Each arm of a hexacopter is a thin-walled carbon tube, 45 mm in diameter, held at two places between a lower and an upper plate 50 mm apart, with its axis midway. This part joins tube and plates at one such place: M3 screws pass the lower plate at 57 mm centres and the upper plate at 37 mm centres, symmetric about the tube, and a 3.1 mm hole in the tube's underside fixes its angle. A rotor's 75 N at the arm's end becomes up to 500 N upward or 420 N downward here; the arm must stay put while the upper plate is off, and 2,400 parts are needed a year.

A clamp would squeeze a thin tube, so this block is bonded round it instead: a bore of 45.2 mm leaves 0.1 mm for glue, and a pin through a 3.1 mm hole from below sets the angle. The block is 8 mm thick. At 500 N the tube bears on it with 500 / (45 × 8) = 1.4 MPa.

It is exactly 50 mm high, so it also spaces the plates. The body is 44 mm wide, with a ring that leaves 1.9 mm of metal at the tube's sides. Two feet, 5 mm high and 64 mm over both, take the lower screws and hold the arm while the upper plate is off. Two blind M3 threads in the top take the upper ones. The outline is the same through the whole thickness, so it mills from 6061 plate in a vise, and the holes follow in a jig.

The model, in build123d:

```python
"""Arm block. The origin is on the tube's axis; y is up, and z runs along the tube from one face of the block."""

from collections import namedtuple
from build123d import *

ARM_D = 45
BOND = 0.1
BLOCK_W, BLOCK_T, BLOCK_FOOT, FOOT_BOLTS, DECK_BOLTS, PIN_HOLE = 44, 8, 5, 57, 37, 3.1
PLATE_GAP = 50
LOW = (Align.CENTER, Align.CENTER, Align.MIN)
PITCHES = {3: 0.5, 4: 0.7, 5: 0.8}
CLEAR = {3: 3.4, 4: 4.5, 5: 5.5}
Bore = namedtuple("Bore", "at along d depth tap sink", defaults=(None, 0))  # tap: "through" or "blind"
UP = (0, 0, 1)


def aim(point, direction):
    """The place whose z axis points that way."""
    return Plane(point, z_dir=direction).location


def drill(bores):
    """Holes in the part that is being built. A blind thread's tap drill goes three pitches deeper."""
    for bore in bores:
        with Locations(aim(bore.at, bore.along)):
            Cylinder(bore.d / 2, bore.depth, align=LOW, mode=Mode.SUBTRACT)
            if bore.tap == "blind":
                Cylinder((bore.d - PITCHES[bore.d]) / 2, bore.depth + 3 * PITCHES[bore.d], align=LOW, mode=Mode.SUBTRACT)
            if bore.sink:
                Cone(bore.sink / 2, bore.d / 2, (bore.sink - bore.d) / 2, align=LOW, mode=Mode.SUBTRACT)


BLOCK_BORES = [*[Bore((s * DECK_BOLTS / 2, PLATE_GAP / 2, BLOCK_T / 2), (0, -1, 0), 3, 7.5, "blind") for s in (-1, 1)],
               *[Bore((s * FOOT_BOLTS / 2, -PLATE_GAP / 2, BLOCK_T / 2), (0, 1, 0), CLEAR[3], BLOCK_FOOT) for s in (-1, 1)],
               Bore((0, -PLATE_GAP / 2, BLOCK_T / 2), (0, 1, 0), PIN_HOLE, 3)]


def block_outline():
    """Bonded and pinned on the tube, it spaces the plates and clocks the arm; its feet hold the arm while the upper plate is off."""
    with BuildSketch() as outline:
        RectangleRounded(BLOCK_W, PLATE_GAP, 1)
        Circle(ARM_D / 2 + 2)
        with Locations((0, -PLATE_GAP / 2)):
            RectangleRounded(FOOT_BOLTS + 7, BLOCK_FOOT, 1, align=(Align.CENTER, Align.MIN))
        fillet([v for v in outline.vertices() if abs(abs(v.X) - BLOCK_W / 2) < 0.01 and v.Y < ARM_D / 2], 3.2)
        Circle(ARM_D / 2 + BOND, mode=Mode.SUBTRACT)
    return outline.sketch


outline = block_outline()
thickness = BLOCK_T
bores = BLOCK_BORES

with BuildPart() as part:
    extrude(outline, amount=thickness, dir=UP)
    drill(bores)

result = part.part
```
